A welding robot stands on a pedestal made of two horizontal steel plates with this part between them. The plates' facing sides are 430.5 mm apart. Measured from the robot's vertical axis, the top plate reaches ±160 by ±156 mm. It has four M16 holes tapped right through at ±130, ±130 mm and two 12 mm dowel holes at ±100, −132 mm, and all six must stay clear underneath. When the arm brakes hard, the part sees up to 3,300 N m of bending in any direction and 1,030 N m of twist. Under that bending its top may tilt by no more than 0.2 mrad, because tilt shows up at the end of a long arm. It stands indoors, and we need 200 a year.

Stiffness decides this part, not strength. I use S235 square tube, 228.6 mm wide with a 6.35 mm wall, because it welds straight to the steel plates and only needs sawing to 430.5 mm.

Its second moment of area is about 45.6 million mm⁴. The tilt is 3.3 × 10⁶ × 430.5 / (210,000 × 45.6 × 10⁶) = 0.15 mrad, and the bending stress stays below 12 MPa, even at a corner. A 3 mm wall would tilt 0.30 mrad. A round tube of the same width and wall has 0.60 times the stiffness and would tilt 0.25 mrad, so both fail. The closed section also takes the twist easily.

The width is close to the most that fits. The M16 threads start 7.7 mm outside the tube's faces and the dowel holes 11.7 mm outside, which leaves room for a weld all round. The outer corners have a 10 mm radius.

The model, in FreeCAD:

```python
"""Pedestal column."""

import FreeCAD as App
import Part
from FreeCAD import Vector

COLUMN, COLUMN_WALL, COLUMN_CORNER, COLUMN_HEIGHT = 228.6, 6.35, 10, 430.5


def rounded_box(width, radius, height):
    box = Part.makeBox(width, width, height, Vector(-width / 2, -width / 2, 0))
    corners = [e for e in box.Edges if e.BoundBox.ZLength > height / 2]
    return box.makeFillet(radius, corners)


outside = rounded_box(COLUMN, COLUMN_CORNER, COLUMN_HEIGHT)
inside = rounded_box(COLUMN - 2 * COLUMN_WALL, COLUMN_CORNER - COLUMN_WALL, COLUMN_HEIGHT)
column = outside.cut(inside)

result = column
Part.show(result)
```
